A field sprayer's hoods are hinged at the rear and held shut at the front by sprung plungers, two per hood. This part seats one plunger under the frame's front cross beam.

- Datum: the module's front face and the beam's underside.
- The plunger has an M24 x 2 body, 40 mm long under a 27 mm hexagon. The hexagon seats 33 mm behind the front face.
- The plunger's axis lies 25.4 mm below the beam and points rearward.
- The hood's hook begins 80 mm behind the front face. Nothing but the 16 mm plunger pin may reach it.
- The beam's underside runs from 0 to 50.8 mm behind the face on the outer modules, and from -12.7 to 63.5 mm on the centre one.
- The hook pulls up on the pin with up to 400 N on bumps.
- Outdoors, washed down; 1,500 a year.

The plunger's axis must lie 25.4 mm below the beam, so I saw the block from 50.8 mm square S355 bar. A central hole is then at the right height whichever side is welded up.

The block is 30 mm thick. That gives the M24 x 2 thread 1.25 diameters of engagement and ends the block 63 mm behind the front face. The plunger's body comes out 10 mm further, at 73 mm, still 7 mm short of the hook.

On the outer modules the block overhangs the beam's rear edge by 12 mm. For 400 N the welds along the front and sides are ample.

It is drilled and tapped once it is welded to its beam, before the beam joins the frame. Welding heat then cannot pull a finished thread out of line, and the beam alone is still easy to handle on the drill.

The model, in FreeCAD:

```python
"""Latch block.

The origin is on the plunger's axis where its hexagon seats, 33 mm behind the module's front face and 25.4 mm below the beam; z points rearward.
"""

import FreeCAD as App
import Part
from FreeCAD import Vector

PLUNGER_THREAD = 24
PLUNGER_BLOCK = (50.8, 30)
Z = Vector(0, 0, 1)


def holes(shape, d, way, depth, points):
    """Holes from each point along way. A hole at a thread's major diameter is tapped."""
    return shape.cut([Part.makeCylinder(d / 2, depth + 1, Vector(*p) - way, way) for p in points])


width, depth = PLUNGER_BLOCK
seat = Part.makeBox(width, width, depth, Vector(-width / 2, -width / 2, 0))
seat = holes(seat, PLUNGER_THREAD, Z, depth, [(0, 0, 0)])  # M24 x 2

result = seat
Part.show(result)
```
